- Lifts one corner of a mini quadcopter; turns anticlockwise seen from above.
- Datum (mm): z 0 on the flat top of the motor's bell, on its axis.
- Motor: Ø1.5 shaft stands up 4; two M1.4 tapped holes 7 apart, through a 1.6 thick top with windings beneath.
- Duct: throat radius 33.
- Struts below: tops rise from z −8.8 at radius 8 to z 2.6 at radius 33.
- Guard above: underside falls from z 12.5 at radius 8 to z 9.4 at radius 31.
- Duty: 0.34 N at about 15,000 rpm, 0.55 N at 20,000; never above 25,000. Torque up to 4.5 mN m.
- Beginners will hit things, and owners replace it with a small screwdriver.
- Two per craft: 200,000 a year.

Polypropylene bends in a crash where a stiffer plastic would chip, and it is cheap to mould. Three blades reach 31.4 mm radius, which leaves about 1.6 mm to the throat. Their angle falls from 33° at the root to 13° at the tip, and they are about 12.5 mm wide at most, seen from above.

The blades stand nearly level, rising only 0.8 mm outward, and pass 2.2 mm over the struts. At 25,000 rpm a blade of about 0.25 g pulls some 30 N. Over roughly 10 mm² at the hub that is 3 MPa, which is little for PP.

The shaft centres the hub and two screws carry the torque. A plain screw could crush the soft hub or reach the windings. I use shoulder screws: the shoulder is 4.4 mm long and the hub under the head 4.5, so the head nips it by 0.1 mm and the shoulder then seats on the bell. Two pockets from below thin the 8.3 mm high hub.

CAD program (CadQuery, mm):

```python
"""Propeller CCW."""

import math
import cadquery as cq

WALL = 1.0
DRAFT, LEAST_DRAFT = 1.0, 0.7  # outer walls; ribs and core pins
FIT = 0.1  # play a side between mouldings
LEAD_IN = 0.2
THROAT_R = 33
SHAFT_D = 1.5
SHAFT_OUT = 4
PROP_SCREW_R = 3.5
HUB_R, HUB_H, HUB_BORE_D, HUB_BORE_DEPTH = 5.3, 8.3, 2.6, 3.8
SHOULDER_HOLE_D = 1.95
HUB_SEAT_Z = HUB_H - HUB_BORE_DEPTH
HUB_WAIST, HUB_POCKET_R, HUB_POCKET_D = 5, 3.1, 2.8
BLADE = [(3.5, 2.6, -2.6, 4.9, 33, 1.7), (9, 4.9, -5.1, 5.05, 29, 1.4), (14, 6.1, -6.2, 5.2, 24, 1.2),
         (19, 6.3, -6.1, 5.35, 20, 1.1), (24.5, 5.8, -5.4, 5.5, 16, 1), (32, 4.8, -4.3, 5.7, 13, 0.9)]
BLADE_EDGE, BLADE_CAMBER = 0.7, 0.04
BLADE_TIP = [(26.5, 6.4), (29.7, 4.3), (31.1, 1.6), (31.3, -1.5), (30.8, -5.5)]


def lean(height, angle=DRAFT):
    """How far a drafted wall steps back over its height."""
    return abs(height) * math.tan(math.radians(angle))


def both(x, y):
    return [(x, y), (-x, y)]


def posts(points, root_z, tip_z, d):
    """Drafted round posts, d across at their tips."""
    height = tip_z - root_z
    return cq.Workplane().newObject([
        cq.Solid.makeCone(d / 2 + lean(height), d / 2, abs(height), cq.Vector(x, y, root_z), cq.Vector(0, 0, height))
        for x, y in points
    ])


def pins(points, mouth_z, end_z, d, lead_in=0.0):
    """Drafted round pins, d across at half depth, with a chamfer at the mouth."""
    depth = abs(end_z - mouth_z)
    step = lean(depth / 2, LEAST_DRAFT)
    way = cq.Vector(0, 0, end_z - mouth_z)
    part = cq.Workplane()
    for x, y in points:
        mouth = cq.Vector(x, y, mouth_z)
        part = part.add(cq.Solid.makeCone(d / 2 + step, d / 2 - step, depth, mouth, way))
        if lead_in:
            part = part.union(cq.Workplane(obj=cq.Solid.makeCone(d / 2 + lead_in, d / 2, lead_in, mouth, way)))
    return part


def camber(row, v):
    """Height of a blade's middle surface, v ahead of its centre line."""
    _, lead, trail, height, angle, _ = row
    return height + v * math.tan(math.radians(angle)) + BLADE_CAMBER * (lead - v) * (v - trail) * 4 / (lead - trail)


def blade():
    """One blade along x, which cuts toward +y."""
    sections = []
    for row in BLADE:
        r, lead, trail, *_, thick = row
        stations = ((lead, BLADE_EDGE), ((lead + trail) / 2, thick), (trail, BLADE_EDGE))
        upper, lower = [[(v, camber(row, v) + way * t) for v, t in stations] for way in (0.5, -0.5)]
        sections.append(
            cq.Workplane("YZ", origin=(r, 0, 0))
            .spline(upper)
            .lineTo(*lower[-1])
            .spline(lower[::-1])
            .close()
            .val()
        )
    tip = (
        cq.Workplane("XY")
        .spline(BLADE_TIP)
        .lineTo(THROAT_R, BLADE_TIP[-1][1])
        .lineTo(THROAT_R, BLADE_TIP[0][1])
        .close()
        .extrude(2 * HUB_H)
    )
    return cq.Workplane(obj=cq.Solid.makeLoft(sections)).cut(tip)


BLADE_ANGLES = (30, 150, 270)


def make_propeller_ccw():
    screws = both(PROP_SCREW_R, 0)
    propeller = posts([(0, 0)], HUB_WAIST, HUB_H, 2 * HUB_R).faces(">Z").edges().chamfer(LEAD_IN)
    propeller = propeller.union(posts([(0, 0)], HUB_WAIST, 0, 2 * HUB_R))
    one_blade = blade()
    for angle in BLADE_ANGLES:
        propeller = propeller.union(one_blade.rotate((0, 0, 0), (0, 0, 1), angle))
    return (
        propeller
        .cut(pins([(0, 0)], 0, SHAFT_OUT + WALL, SHAFT_D, LEAD_IN))
        .cut(pins(screws, HUB_H, HUB_SEAT_Z, HUB_BORE_D))
        .cut(pins(screws, 0, HUB_SEAT_Z, SHOULDER_HOLE_D))
        .cut(posts([(0, HUB_POCKET_R), (0, -HUB_POCKET_R)], 0, HUB_H - 1.5 * WALL, HUB_POCKET_D - 2 * FIT))
    )


result = make_propeller_ccw()
```
